- The face that grippers bolt to on a 4 kg robot arm. Tools are changed often.
- Datum: the tool face.
- Tool side: ISO 9409-1-31.5-4-M5, with a 40 mm h8 spigot and, on a 31.5 mm circle, four M5 threads and one 5 mm H7 dowel hole. The standard's 20 mm recess is already in the reducer's hub.
- Reducer side: the output face lies 11 mm behind the datum. A 22 mm hub stands on it and reaches the datum. It has six M3 threads on a 29.5 mm circle, in pairs 16° either side of 0°, 180° and 270°. A 2 mm clocking hole lies at 0°.
- A 40 × 47 × 4 mm lip seal runs on the outside, from 6.5 mm behind the datum.
- Loads: 40 N, 4.59 N m of tilt and 12 N m peak torque.
- Coolant. 500 a year.

Repeated tool changes wear threads and a seal runs on the rim, so this is C45 steel, not aluminium. It is turned in two chuckings, then drilled, reamed and tapped on the mill, tumbled and blackened.

The shape is a ring, 40 mm outside, 22 mm inside and 11 mm thick, which brings the tool face level with the reducer's hub.

Two sets of holes share almost the same circle. The M5 threads are at 45°, 135°, 225° and 315°. The M3 pairs fit in three of the gaps between them, and the tool's dowel hole takes the fourth, at 90°. The M3 heads are sunk 3.5 mm, below the tool face. At 12 N m each M3 carries 12 / (6 × 0.01475) = 136 N.

The M5 threads are 7.2 mm deep and blind, so coolant can't get through them. The six M3 holes and the joint round the hub are open to it, so the flange is bedded on flange sealant and the M3 screws go in with threadlocker. A reamed 2 mm hole in the back takes the clocking pin, and a 3 mm notch in the rim marks the axis's zero.

The model, in CadQuery:

```python
"""Tool flange. z = 0 is the reducer side; the tool face, the brief's datum, lies at z = 11 and looks along +z."""

import math
import cadquery as cq

STOCK = 2
NOTCH = 3
LEAD = 0.5  # lead-in chamfers
PITCH = {3: 0.5, 4: 0.7, 5: 0.8, 6: 1, 12: 1}
CLEARANCE = {3: 3.4, 4: 4.5, 5: 5.5, 6: 6.6, 10: 11}
OUT_CIRCLE, PILOT, DOWEL = 29.5, 22, 2
TOOL_THICK = 11
DOWEL_SHANK = {2: 3, 3: 4, 4: 6}
TOOL_D, TOOL_CIRCLE, TOOL_SINK = 40, 31.5, 3.5


def polar(circle, angle):
    a = math.radians(angle)
    return circle / 2 * math.cos(a), circle / 2 * math.sin(a)


def turned(profile):
    return cq.Workplane("XZ").polyline(profile).close().revolve(360, (0, 0, 0), (0, 1, 0))


def drill_point(d):
    return d / 2 / math.tan(math.radians(59))


def reamed(d, depth):
    r, pilot = d / 2, d / 2 - 0.1
    return turned([(0, 0), (r, 0), (r, -depth), (pilot, -depth), (pilot, -depth - 1),
                   (0, -depth - 1 - drill_point(2 * pilot))])


def tapped(d, depth):
    r, core, drilled = d / 2, (d - PITCH[d]) / 2, depth + 2 * PITCH[d]
    return turned([(0, 0), (r, 0), (r, -depth), (core, -depth), (core, -drilled), (0, -drilled - drill_point(2 * core))])


result = (
    cq.Workplane("XY")
    .circle(TOOL_D / 2)
    .circle(PILOT / 2)
    .extrude(TOOL_THICK)
    .faces("<Z").edges().chamfer(LEAD)
    .faces(">Z").edges(cq.selectors.RadiusNthSelector(1)).chamfer(LEAD)
    .faces(">Z").edges(cq.selectors.RadiusNthSelector(0)).chamfer(0.2)
)

# counterbores and screws
TOOL_SCREWS = [polar(OUT_CIRCLE, way + spread) for way in (0, 180, 270) for spread in (-16, 16)]
result = (
    result.faces(">Z").workplane(origin=(0, 0, 0))
    .pushPoints(TOOL_SCREWS)
    .cboreHole(CLEARANCE[3], 6, TOOL_SINK)
)

# tool screws, blind
for angle in (45, 135, 225, 315):
    result = result.cut(tapped(5, 7.2).translate((*polar(TOOL_CIRCLE, angle), TOOL_THICK)))

# tool dowel
result = result.cut(reamed(5, 6).translate((0, TOOL_CIRCLE / 2, TOOL_THICK)))

# zero notch: a slot with round ends that runs along x
notch_length, notch_depth = 1, 3
notch = (
    cq.Workplane("XY", origin=(TOOL_D / 2 + notch_length / 2, 0, TOOL_THICK - notch_depth))
    .slot2D(notch_length + NOTCH, NOTCH)
    .extrude(notch_depth + STOCK)
)
result = result.cut(notch)

# reducer dowel
reducer_dowel = (
    reamed(DOWEL, DOWEL_SHANK[DOWEL])
    .rotate((0, 0, 0), (1, 0, 0), 180)
    .translate((OUT_CIRCLE / 2, 0, 0))
)
result = result.cut(reducer_dowel)
```
